- Joins a model airplane's keel to its pitch axle in a wind-tunnel stand.
- The keel is 2.5 mm acrylic with a 10 mm hole. It swings from -25° to 76° midway between two fixed plates that are 4 mm apart.
- On each side a sleeve, 5.95 mm in diameter, is clamped against this part by one M3 screw through everything. The sleeves turn in the plates.
- The clamping force must not squeeze the acrylic, and this part must not rub on the plates.
- Load on the axle: 19 N, across it.
- Two a year, for a dry laboratory.

If the clamping force is to miss the acrylic, this part has to be longer than the keel is thick and stiff in compression. It is turned from brass, 3.8 mm long. That stands 0.65 mm proud of each keel face and leaves 0.1 mm to each plate. It does so only at nominal sheet: a spacer of 4 mm acrylic sets the gap between the plates, and such sheet can be 0.2 mm or more too thin, which leaves no play at all. So the gap and the keel are measured before the hub is turned. Its length is the measured gap less 0.2 mm, and its flange is half of what that length exceeds the keel by.

The 9.97 mm shank is glued into the keel's hole, where 19 N over 10 x 2.5 mm is 0.8 MPa. A flange of 16 mm, 0.65 mm thick, sets the depth, holds the hub square and adds 122 mm² of glued face. The shank's end is chamfered for entry.

The 3.1 mm bore passes the M3 screw closely. Both end faces are flat, so the sleeves seat metal on metal.

CAD program (CadQuery, mm):

```python
"""Pitch hub. Glued into the keel, up to its flange."""

import cadquery as cq

PLATE = 2.5  # white acrylic of the airplane
THIN_PLATE = 4
FINE_PLAY = 0.03
M3_CLOSE = 3.1
PIN_CHAMFER = 0.3
STRUT_GAP = THIN_PLATE
PITCH_HUB_D = 10
PITCH_FLANGE_D = 16
PITCH_FLOAT = 0.1
PITCH_HUB_L = STRUT_GAP - 2 * PITCH_FLOAT
PITCH_FLANGE = (PITCH_HUB_L - PLATE) / 2
flange_d = PITCH_FLANGE_D
flange = PITCH_FLANGE
d = PITCH_HUB_D - FINE_PLAY
length = PITCH_HUB_L - PITCH_FLANGE
bore = M3_CLOSE

result = (
    cq.Workplane("XY")
    .circle(flange_d / 2)
    .extrude(-flange)
    .faces(">Z")
    .workplane()
    .circle(d / 2)
    .extrude(length)
    .faces(">Z")
    .edges()
    .chamfer(PIN_CHAMFER)
    .faces(">Z")
    .workplane()
    .hole(bore)
)
```
